- Frame and circuit carrier of a 60 g quadcopter; 5,000 a year.
- Datum: centre, x sideways, y to the tail, mm.
- Motors at (±42, ±42), in rubber grommets made for a 9.5 hole in a 1.6 panel; flanges 13.4 across.
- Legs 1.6 thick, on edge along the diagonals, pushed up from below. Two tabs each, 7.9 to 10 from the motor's axis, clip round the board's edge (jaw corners R0.5) and spring 0.45 outward.
- Battery below: 25 wide, y -22 to 21.3. Strap: 9 x 2.
- Radio module at the tail: 18 x 25.5, antenna in the last 6, clear of the battery.
- USB-C socket at mid-nose, measured from its mouth: 0.65 peg holes at x ±2.89, 6.25 behind; 0.6 wide slots at x ±4.32, 1.2 long at 2.6 and 1.7 long at 6.78.
- 24 pins, 0.64 square, pitch 2.54, in sixes.
- Landing: 29 N up at one leg.

The board must be circuit and structure at once, so it is FR4, drilled and routed like any circuit board. The grommets fix its thickness at 1.6 mm.

A 44.8 mm waist spans the battery, with strap slots and pin rows outside it. From there the arms taper to 6 mm and widen into 13.2 mm rings round the 9.5 mm seats. They run on to the corners of a 100 mm square, so that the notch's sides reach past the leg's outer tab.

Slot and notch are 1.7 mm wide at the tabs. Their R0.5 corners meet those of the leg's jaws with 0.05 mm of play, which centres the leg. The slot runs on inward, so the tab has room to spring.

At the slot's inner end 4.9 mm of width remains: 29 N x 13 mm gives 180 MPa, about half of the laminate's strength.

The 18 mm tail tab ends at y = 27.5, which puts the antenna just behind the battery.

CAD program (CadQuery, mm):

```python
"""Frame board."""

import math
import cadquery as cq

MOTOR_PITCH = 84
ARM = MOTOR_PITCH / math.sqrt(2)
BOARD_T = 1.6
BOARD_SQUARE = 100
WAIST = 44.8
WAIST_FLAT = 11.4
FLANK = (29, 21)  # a point on the arc from the waist to the neck
NECK_W = 6
NECK_AT = 52
RING_D = 13.2
SEAT_D = 9.5
ROOT_R = 1
CUTTER_R = 0.5
TAIL_W = 18
TAIL_END = 27.5
STRAP_SLOT = (2.3, 10)
STRAP_SLOT_X = 19.9
STRAP_SLOT_R = 0.8
LEG_SLOT_W = 2  # the open part of the slot inside the ring
LEG_SLOT_FROM = 45.8
TAB_SLOT_W = BOARD_T + 0.1  # where the leg's tabs stand
LEG_PLAY = 0.05  # along the arm, at each tab
BREAK_OFF_AT = (9.6, 28.6)  # stubs of the panel's tabs, along the side flanks and along the front and rear ones
BREAK_OFF = (3.5, 0.25)
PERFORATION = (0.55, 0.8, 4)  # diameter, pitch and number
PIN_PITCH = 2.54  # standard 0.1 inch header
PIN_HOLE = 1
PIN_COUNT = 6
PIN_ROW_X = 21
PIN_FIRST_Y = 19.9
EAR_OUT = 10
TAB_IN = 7.9
USB_AT = (0, -WAIST / 2)
USB_LEG_X = 4.32
USB_LEGS = [(2.6, 1.2), (6.78, 1.7)]  # distance behind the mouth and length of the slot
USB_LEG_SLOT = 0.6
USB_PEG = (2.89, 6.25, 0.65)


def on_arm(angle, along, across=0):
    """The place (x, y) that lies along and across the arm that points toward angle."""
    c, s = math.cos(math.radians(angle)), math.sin(math.radians(angle))
    return along * c - across * s, along * s + across * c


def rounded_rect(length, width, radius):
    return cq.Sketch().rect(length, width).vertices().fillet(radius)


neck = on_arm(45, NECK_AT, -NECK_W / 2)
# The round corners of slot and notch meet those of the leg's jaws, and so centre the leg on the motor
beside = CUTTER_R - (TAB_SLOT_W - BOARD_T) / 2
slot_end = TAB_IN - LEG_PLAY - 2 * CUTTER_R + math.sqrt(CUTTER_R**2 - beside**2)

# One quarter of the board, symmetric about its arm
side_flank = [(WAIST / 2, WAIST_FLAT / 2), FLANK, neck]
front_flank = [(y, x) for x, y in side_flank]
board = (
    cq.Workplane("XY")
    .lineTo(WAIST / 2, 0)
    .lineTo(*side_flank[0])
    .threePointArc(side_flank[1], side_flank[2])
    .lineTo(*on_arm(45, BOARD_SQUARE, -NECK_W / 2))
    .lineTo(*on_arm(45, BOARD_SQUARE, NECK_W / 2))
    .lineTo(*front_flank[2])
    .threePointArc(front_flank[1], front_flank[0])
    .lineTo(0, WAIST / 2)
    .close()
    .extrude(BOARD_T)
)

# Each tab of the panel breaks along its perforation
for flank, distance, outward in zip((side_flank, front_flank), BREAK_OFF_AT, (-1, 1)):
    edge = cq.Edge.makeThreePointArc(*[cq.Vector(x, y, 0) for x, y in flank])
    share = distance / edge.Length()
    plane = cq.Plane(edge.positionAt(share), edge.tangentAt(share), cq.Vector(0, 0, 1))
    stub = cq.Workplane(plane).rect(BREAK_OFF[0], 2 * BREAK_OFF[1]).extrude(BOARD_T)
    perforation = (
        cq.Workplane(plane)
        .center(0, outward * BREAK_OFF[1])
        .rarray(PERFORATION[1], 1, PERFORATION[2], 1)
        .circle(PERFORATION[0] / 2)
        .extrude(BOARD_T)
    )
    board = board.union(stub).cut(perforation)

rings = cq.Workplane("XY").polarArray(ARM, 45, 360, 4).circle(RING_D / 2).extrude(BOARD_T)
tail = cq.Workplane("XY").center(0, TAIL_END / 2).rect(TAIL_W, TAIL_END).extrude(BOARD_T)
board = (
    board.mirror("YZ", union=True)
    .mirror("XZ", union=True)
    .intersect(cq.Workplane("XY").rect(BOARD_SQUARE, BOARD_SQUARE).extrude(BOARD_T))
    .union(rings)
    .union(tail)
)


def on_ring(edge):
    c = edge.Center()
    return abs(math.dist((abs(c.x), abs(c.y)), on_arm(45, ARM)) - RING_D / 2) < 0.01


def at_tail_root(edge):
    c = edge.Center()
    return abs(abs(c.x) - TAIL_W / 2) < 0.01 and c.y < TAIL_END - 1


board = board.edges("|Z").filter(on_ring).fillet(ROOT_R)
board = board.edges("|Z").filter(at_tail_root).fillet(CUTTER_R)

# Each leg stands in a slot inside the ring and a notch outside it
leg_slot = rounded_rect(ARM - EAR_OUT - LEG_SLOT_FROM, LEG_SLOT_W, CUTTER_R)
tab_slot = rounded_rect(EAR_OUT / 2, TAB_SLOT_W, CUTTER_R)
tab_slot_at = slot_end + EAR_OUT / 4
board = (
    board.polarArray(ARM, 45, 360, 4)
    .circle(SEAT_D / 2)
    .cutBlind(BOARD_T)
    .polarArray((LEG_SLOT_FROM + ARM - EAR_OUT) / 2, 45, 360, 4)
    .placeSketch(leg_slot)
    .cutBlind(BOARD_T)
    .polarArray(ARM - tab_slot_at, 45, 360, 4)
    .placeSketch(tab_slot)
    .cutBlind(BOARD_T)
    .polarArray(ARM + tab_slot_at, 45, 360, 4)
    .placeSketch(tab_slot)
    .cutBlind(BOARD_T)
    .rarray(2 * STRAP_SLOT_X, 1, 2, 1)
    .placeSketch(rounded_rect(*STRAP_SLOT, STRAP_SLOT_R))
    .cutBlind(BOARD_T)
)

pins = [
    (x, side * (PIN_FIRST_Y - i * PIN_PITCH))
    for x in (-PIN_ROW_X, PIN_ROW_X)
    for side in (-1, 1)
    for i in range(PIN_COUNT)
]
board = board.pushPoints(pins).circle(PIN_HOLE / 2).cutBlind(BOARD_T)

# Holes for the pegs and legs of the USB socket
board = (
    board.pushPoints([(USB_AT[0] + x, USB_AT[1] + USB_PEG[1]) for x in (-USB_PEG[0], USB_PEG[0])])
    .circle(USB_PEG[2] / 2)
    .cutBlind(BOARD_T)
)
for back, length in USB_LEGS:
    board = (
        board.pushPoints([(USB_AT[0] + x, USB_AT[1] + back) for x in (-USB_LEG_X, USB_LEG_X)])
        .slot2D(length, USB_LEG_SLOT, 90)
        .cutBlind(BOARD_T)
    )

result = board
```
